A spring barrel behind a robot's shoulder swings on two pivots. One is on the shoulder casting; this part holds the other.

Datum: the top of the round table that both stand on, at its turning axis; x forward, y toward this pivot, z up.

- Pivot: x −296, z 156, in line with its partner. The barrel's end face is at y 262. A cap with a Ø30 shank comes in from outside and is held by seven M6 screws on Ø62, one of them straight forward.
- Barrel: Ø216, centred at y 140, its axis 41 above the pivot. It tilts up to 21° nose up and 14° nose down.
- Table: radius 189, with M12 threads at (−130, 100), (−60, 100), (−95, 140) and (−60, 140), and Ø10 dowels at (−104, 94) and (−54, 164).
- Load: 4.4 kN along the barrel, rising and falling with every lift.
- It must come off and return without realigning the pivots.
- 150 a year.

The pivot hangs well outside the table, so the part has to reach under the barrel and up beside it. I cast that as one bent piece in ductile iron: a foot 24 thick, a bend with a 45 mm inner radius, and an upright 26 thick. The load runs along the barrel, in the plane of the upright, where it is stiffest. A flat plate with a bolted foot would put a joint in the bend.

The pull acts at the barrel's end, about 140 mm outside the screws, and twists the foot with 4.4 × 0.14 = 0.6 kN m. Four M12 screws at 60 kN, on a mean radius of 34 mm, hold 4 × 60 × 0.15 × 0.034 = 1.2 kN m by friction. Two reamed dowel holes, 86 apart, bring the pivot back to its place after removal.

A Ø94 boss carries the Ø30 bore, with its outer face at y 295 for the cap. Foot, boss face and bore are the only large cuts.

CAD program (CadQuery, mm):

```python
"""Balancer bracket. x and y are the brief's; z is measured from the floor, 423 below the table's top."""

import math
import cadquery as cq

LEAD_IN = 0.5
PITCHES = {6: 1}
TAP_DRILLS = {6: 5}
CLEARANCES = {12: 13.5}
COUNTERBORES = {12: 20}
PLATFORM_TOP = 423
TRUNNION_X, TRUNNION_Z, BALANCER_Y, TRUNNION_D, TRUNNION_HALF, CHEEK_T, CHEEK_R = -296, 579, 140, 30, 122, 32, 47
CHEEK_FAR = BALANCER_Y + TRUNNION_HALF + 1
BRACKET_FOOT_T = 24


def cutter(d, depth, drill, drill_depth):
    """A blind hole with its pilot and drill point, running down from the origin."""
    tip = drill_depth + drill / 2 / math.tan(math.radians(59))
    return (
        cq.Workplane("XZ")
        .polyline([(0, 0), (d / 2, 0), (d / 2, -depth), (drill / 2, -depth), (drill / 2, -drill_depth), (0, -tip)])
        .close()
        .revolve(360, (0, 0, 0), (0, 1, 0))
        .val()
    )


BRACKET_SPOTS = [(-130, 100), (-60, 100), (-95, 140), (-60, 140)]
BRACKET_DOWELS = [(-104, 94), (-54, 164)]
BRACKET_CHEEK = cq.Plane((TRUNNION_X, CHEEK_FAR + CHEEK_T, TRUNNION_Z), (1, 0, 0), (0, 1, 0))


def balancer_bracket_form():
    inner, outer, top = CHEEK_FAR + 3, CHEEK_FAR + CHEEK_T - 3, PLATFORM_TOP + BRACKET_FOOT_T

    length = -TRUNNION_X - 38
    mid_x = TRUNNION_X + length / 2
    bend = (
        cq.Workplane("YZ", origin=(TRUNNION_X, 0, 0))
        .polyline([(80, PLATFORM_TOP), (outer, PLATFORM_TOP), (outer, TRUNNION_Z + 41), (inner, TRUNNION_Z + 41), (inner, top), (80, top)])
        .close()
        .extrude(length)
        .edges(cq.selectors.NearestToPointSelector((mid_x, outer, PLATFORM_TOP)))
        .fillet(70)
        .edges(cq.selectors.NearestToPointSelector((mid_x, inner, top)))
        .fillet(45)
    )

    start, end = 70, outer + 1
    mid_y = (start + end) / 2
    side = (
        cq.Workplane("XZ", origin=(0, start, 0))
        .polyline([
            (TRUNNION_X, TRUNNION_Z + 42), (-170, TRUNNION_Z + 42), (-110, 500), (-38, top + 6),
            (-38, PLATFORM_TOP), (-205, PLATFORM_TOP), (-225, 505), (TRUNNION_X, TRUNNION_Z - 42),
        ])
        .close()
        .extrude(start - end)
    )
    for x, z, radius in [(-170, TRUNNION_Z + 42, 30), (-110, 500, 40), (-225, 505, 50)]:
        side = side.edges(cq.selectors.NearestToPointSelector((x, mid_y, z))).fillet(radius)

    notch = (
        cq.Workplane("XY", origin=(0, 0, PLATFORM_TOP))
        .polyline([(-148, 70), (-148, 140), (-215, 225), (-215, 70)])
        .close()
        .extrude(40)
        .edges(cq.selectors.NearestToPointSelector((-148, 140, PLATFORM_TOP + 20)))
        .fillet(40)
    )

    boss = cq.Workplane(BRACKET_CHEEK).circle(CHEEK_R).extrude(-(CHEEK_T - 1.5))
    return bend.intersect(side).cut(notch).union(boss)


# trunnion
part = (
    balancer_bracket_form()
    .copyWorkplane(cq.Workplane(BRACKET_CHEEK))
    .pushPoints([(0, 0)])
    .cskHole(TRUNNION_D, TRUNNION_D + 2 * LEAD_IN, 90, depth=CHEEK_T)
)

# cap screws
cap_hole = cutter(6, 14, TAP_DRILLS[6], 14 + 3 * PITCHES[6])
part = part.cut(
    cq.Workplane(BRACKET_CHEEK)
    .polarArray(62 / 2, 0, 360, 7)
    .eachpoint(lambda loc: cap_hole.moved(loc), True)
)

# ring screws
part = (
    part.copyWorkplane(cq.Workplane("XY", origin=(0, 0, PLATFORM_TOP + BRACKET_FOOT_T)))
    .pushPoints(BRACKET_SPOTS)
    .cboreHole(CLEARANCES[12], COUNTERBORES[12], 2, depth=BRACKET_FOOT_T)
)

# dowels
dowel_hole = cutter(10, 10, 10 - 0.2, 10 + 0.5)
part = part.cut(
    cq.Workplane(cq.Plane((0, 0, PLATFORM_TOP), (1, 0, 0), (0, 0, -1)))
    .pushPoints([(x, -y) for x, y in BRACKET_DOWELS])
    .eachpoint(lambda loc: dowel_hole.moved(loc), True)
)

result = part
```
